A wafer robot spreads a stack of four forks by a stepper motor with an upright screw. Design the part that holds this motor above the stack, on a sliding carriage. Measure from the screw's axis.

The carriage offers the top of a wall, 46 mm long, from 15 to 23 mm to the left. A hose fitting in it, 19 mm left and 7 mm behind, needs a 9 mm way.

The motor is 28 mm square and faces down, with a 16 mm pilot and M2.5 threads on a 23 mm square. Its screw goes in with 12 mm nuts already on. Two 4 mm guide rods, 16 mm before and behind the axis, end 5.4 mm above the wall's top and need locating there.

The top fork's holder, 26 x 44 mm about the axis, must stop level with the wall's top, at up to 40 N. An M4 x 0.5 proximity sensor must see it there, untouched. 150 a year.

One flat plate can hold the motor, steady the rods and stop the top holder. It is milled from 6.35 mm 6061, 39 x 46 mm, and anodised. Two M3 screws hold it on the carriage's wall.

The motor's pilot sits in a 16.1 mm bore, through which the 12 mm nuts also pass. The order for the motor must name its 16 mm pilot, as stock motors of this size mostly have one of 22 mm, which would not go in. The rods' 4.02 mm holes are reamed in the same set-up as that bore, so that screw and rods stay parallel and the holders do not bind.

The underside is the stop, so nothing may stand below it. The motor's two M2.5 screws therefore have their heads in 3 mm counterbores. The sensor's thread lies 9.5 mm right and 18.5 mm behind the axis, over a corner of the holder and clear of the motor. Its face is set 0.3 mm inside the plate.

A slot, 9 mm wide and open at the edge, clears the hose fitting. It leaves 37 mm of width at the wall. The stop's 40 N stays within the plate, as the holder pushes up on it while the screw pulls the motor down on it.

CAD program (build123d, mm):

```python
"""Pitch plate."""

from typing import NamedTuple
from build123d import *

UP = (0, 0, 1)
DOWN = (0, 0, -1)
RIGHT = (1, 0, 0)
CUT = Mode.SUBTRACT
CLEAR = {2.5: 2.9, 3: 3.4, 4: 4.5, 4.8: 5.5, 5: 5.5, 6: 6.6, 8: 9}  # clearance drills
SINK = {2.5: 5.5, 3: 6.5, 4: 8, 5: 10, 6: 11, 8: 14}  # counterbores
BOND = 0.02  # play of the guide rods in their holes


class Room(NamedTuple):
    """The box that a piece or a feature fills. A piece's origin is the low corner of its room."""
    x0: float
    x1: float
    y0: float
    y1: float
    z0: float
    z1: float

    @property
    def at(self):
        return Pos(self.x0, self.y0, self.z0)

    @property
    def size(self):
        return (self.x1 - self.x0, self.y1 - self.y0, self.z1 - self.z0)

    @property
    def mid(self):
        return Vector(self.x0 + self.x1, self.y0 + self.y1, self.z0 + self.z1) / 2

    def grown(self, x=0, y=0, z=0):
        return Room(self.x0 - x, self.x1 + x, self.y0 - y, self.y1 + y, self.z0 - z, self.z1 + z)

    def but(self, **faces):
        return self._replace(**faces)


class Screws(NamedTuple):
    """A pattern of like screws: where their heads sit, and the grip that they pass before the thread."""
    standard: str
    m: float
    length: float
    grip: float
    places: list

    @property
    def name(self):
        return f"{self.standard} {'' if self.standard == 'TAPPING' else 'M'}{self.m}x{self.length}"

    @property
    def piece(self):
        return self.name.replace(self.standard, {CAP: "Cap screw", BUTTON: "Button screw", PAN: "Pan screw", TAPPING: "Tapping screw"}[self.standard])

    def repeated(self, frames):
        return self._replace(places=on(frames, *self.places))

    def within(self, room):
        return self._replace(places=[place for place in self.places if room.x0 < place.position.X < room.x1])


CAP, BUTTON, PAN, TAPPING = "ISO4762", "ISO7380", "ISO7045", "TAPPING"


def facing(way, x, y, z):
    """A place whose z axis points that way; on a wall its y axis points up."""
    return Location(Plane((x, y, z), x_dir=RIGHT if way[2] else (-way[1], way[0], 0), z_dir=way))


def screws(standard, m, length, grip, way, xs, ys, zs):
    """Screws at every crossing of these coordinates."""
    xs, ys, zs = (v if isinstance(v, (list, tuple)) else [v] for v in (xs, ys, zs))
    return Screws(standard, m, length, grip, [facing(way, x, y, z) for x in xs for y in ys for z in zs])


def on(frames, *places):
    """These places in each of the frames."""
    return [frame * place for frame in frames for place in places]


def pair(middle, apart):
    return (middle - apart / 2, middle + apart / 2)


def centred(wide, high, z0, z1, x=0, y=0):
    return Room(*pair(x, wide), *pair(y, high), z0, z1)


def shifts(xs=(0,), ys=(0,), zs=(0,)):
    return [Pos(x, y, z) for x in xs for y in ys for z in zs]


PLATE_6 = 6.35
PLATE_8 = 7.94
PLATE_10 = 9.53
BOAT_PITCH = 5.2
FORK_STROKE, SLIDE_Y0, SLIDE_L = 340, -110, 46
SLIDE_Y, SLIDE_END = SLIDE_Y0 + SLIDE_L / 2, SLIDE_Y0 + SLIDE_L + FORK_STROKE
HEAD_BASE = Room(-75, 75, SLIDE_Y0 - PLATE_8, SLIDE_END + PLATE_8, -PLATE_10, 0)
SMALL_SENSOR_D = 4
SMALL_GAP = 0.3
CASSETTE_PITCH = 6.35
SPREAD = 2 * (CASSETTE_PITCH - BOAT_PITCH)  # of an outer fork
HOLDER_HIGH = 12
STACK_Z = 44
FORK_Z = STACK_Z + SPREAD + 2 * HOLDER_HIGH  # middle plane of the middle fork
HOLDER = Room(-65, -39, -22, 22, 0, HOLDER_HIGH)
PITCH_ROD_D = 4
PITCH_RODS = shifts(ys=(-16, 16))
PITCH_PLATE = Room(HEAD_BASE.x0, -36, SLIDE_Y0, SLIDE_Y0 + SLIDE_L, 2 * FORK_Z - STACK_Z, 2 * FORK_Z - STACK_Z + PLATE_6)
PITCH_PLATE_SCREWS = screws(CAP, 3, 12, PLATE_6, UP, PITCH_PLATE.x0 + 4, pair(SLIDE_Y, 32), PITCH_PLATE.z1)
PITCH_MOTOR, PITCH_MOTOR_SEAT = facing(DOWN, HOLDER.mid.X, SLIDE_Y, PITCH_PLATE.z1), 16.1
PITCH_MOTOR_SCREWS = Screws(CAP, 2.5, 6, PLATE_6 - 3, [Pos(corner, corner, PLATE_6 - 3) for corner in pair(0, 23)])  # the screw square of NEMA 11, but not its usual 22 mm pilot
PITCH_SENSOR = facing(DOWN, HOLDER.x1 - 3.5, SLIDE_Y - 18.5, PITCH_PLATE.z0 + SMALL_GAP)  # sees the top holder fully spread
GALLERY_Y = SLIDE_Y0 + 16
GALLERIES = [Pos(60, GALLERY_Y, FORK_Z + 9), Pos(PITCH_PLATE.x0 + 4, GALLERY_Y, PITCH_PLATE.z0)]  # their mouths


def datum(room):
    """Features are placed by the layout's sizes, while the piece keeps its origin at its own corner."""
    return Locations(room.at.inverse())


def section_plane(axis, at):
    """The sketch plane across an axis; its own axes are the next two (x: y, z; y: z, x; z: x, y)."""
    return {"x": Plane.YZ, "y": Plane.ZX, "z": Plane.XY}[axis].offset(at)


def block(room, mode=Mode.ADD, r=0, axis="z"):
    """A block or a pocket, with the edges along the axis rounded by r."""
    k = "xyz".index(axis)
    u, v, mid = (k + 1) % 3, (k + 2) % 3, tuple(room.mid)
    with BuildPart(mode=Mode.PRIVATE) as feature:
        with BuildSketch(section_plane(axis, room[2 * k])), Locations((mid[u], mid[v])):
            RectangleRounded(room.size[u], room.size[v], r) if r else Rectangle(room.size[u], room.size[v])
        extrude(amount=room.size[k])
    add(feature.part, mode=mode)


def barrel(d, z0, z1, *places, mode=Mode.ADD):
    """A cylinder along the z axis of each place."""
    with Locations(*[place * Pos(Z=(z0 + z1) / 2) for place in places or [Pos()]]):
        Cylinder(d / 2, abs(z1 - z0), mode=mode)


def bore(d, z0, z1, *places):
    barrel(d, z0, z1, *places, mode=CUT)


def clearance(*patterns, sunk=0):
    """Clearance holes for screws, counterbored if their heads are sunk so deep."""
    for s in patterns:
        bore(CLEAR[s.m], -s.grip, 0, *s.places)
        if sunk:
            bore(SINK[s.m], 0, sunk, *s.places)


with BuildPart() as plate, datum(PITCH_PLATE):
    block(PITCH_PLATE)
    bore(PITCH_MOTOR_SEAT, 0, PLATE_6, PITCH_MOTOR)
    bore(PITCH_ROD_D + BOND, 0, PLATE_6, *on([PITCH_MOTOR], *PITCH_RODS))
    clearance(PITCH_MOTOR_SCREWS.repeated([PITCH_MOTOR]), sunk=3)
    clearance(PITCH_PLATE_SCREWS)
    with Locations(GALLERIES[1]):
        block(centred(19, 9, 0, PLATE_6, x=-5), CUT, 4.2)  # round the gallery's fitting
    bore(SMALL_SENSOR_D, -PLATE_6, SMALL_GAP, PITCH_SENSOR)

result = plate.part
```
